One ring closes each end of a permanent-magnet rotor that turns at 16,000 rpm, and the finished rotor is balanced there.

What it must suit:
- Shaft seat 17.04 mm; the ring is bonded to it, against the end of the magnets.
- A thin sleeve with a 28.07 mm bore covers the magnets and is bonded over the first 1 mm of the ring. The rest must stay reachable from outside.
- Up to 5 mm of shaft length is free: at the front end the shaft's collar begins there.
- Balancing: up to 1.3 g mm must be added in any of eight equal directions, after assembly, with nothing standing out beyond the ring.
- It must not short-circuit the magnets' field.
- Two per spindle, 600 a year.

Carbon steel across the magnets' ends would carry their field from pole to pole. Stainless 303 is practically non-magnetic and cuts and taps easily, so the ring is turned from that.

Weight is added by set screws. An M2.5 x 5 screw weighs about 0.13 g and sits at about 11 mm radius, which gives 1.4 g mm. Eight radial threaded holes go right through the 5.4 mm wall, one every 45°. The screw seats on the shaft and ends about 0.5 mm below the ring's surface.

The ring is 5 mm long with the holes in the middle. Their edges then begin 1.25 mm from either face, just clear of the sleeve's 1 mm lap. The ring is symmetrical, so one part serves both ends.

The 27.97 mm outside leaves 0.05 mm all round for the sleeve's bond. The 17.08 mm bore leaves 0.02 mm on the shaft.

The model, in FreeCAD:

```python
"""Rotor end ring."""

import FreeCAD as App
import Part
from FreeCAD import Vector
from math import cos, radians, sin

EDGE = 0.3  # broken edges
SLEEVE_D = 28.575
SLEEVE_WALL = 0.254
SLEEVE_BORE = SLEEVE_D - 2 * SLEEVE_WALL
CORE_BORE = 17
CORE_PRESS = 0.04
END_RING_L = 5
BOND_LINE = 0.05
BALANCE_HOLES = 8
BALANCE_SCREW = 2.5
BALANCE_THREAD_L = 7
SLIP = 0.04  # play of the bore on the shaft, in diameter; the bond fills it


def polar(radius, angle, y=0):
    return Vector(radius * cos(radians(angle)), y, radius * sin(radians(angle)))


def bush(outside, bore, length, edge=EDGE):
    r_out, r_in = outside / 2, bore / 2
    points = [
        (r_out - edge, 0),
        (r_out, edge),
        (r_out, length - edge),
        (r_out - edge, length),
        (r_in + edge, length),
        (r_in, length - edge),
        (r_in, edge),
        (r_in + edge, 0),
    ]
    section = Part.Face(Part.makePolygon([Vector(x, y, 0) for x, y in points + points[:1]]))
    return section.revolve(Vector(0, 0, 0), Vector(0, 1, 0), 360)


ROTOR_SEAT_D = CORE_BORE + CORE_PRESS

ring = bush(SLEEVE_BORE - 2 * BOND_LINE, ROTOR_SEAT_D + SLIP, END_RING_L)
for angle in range(0, 360, 360 // BALANCE_HOLES):
    mouth = polar(SLEEVE_BORE / 2, angle, END_RING_L / 2)
    ring = ring.cut(Part.makeCylinder(BALANCE_SCREW / 2, BALANCE_THREAD_L, mouth, polar(-1, angle)))

result = ring
Part.show(result)
```
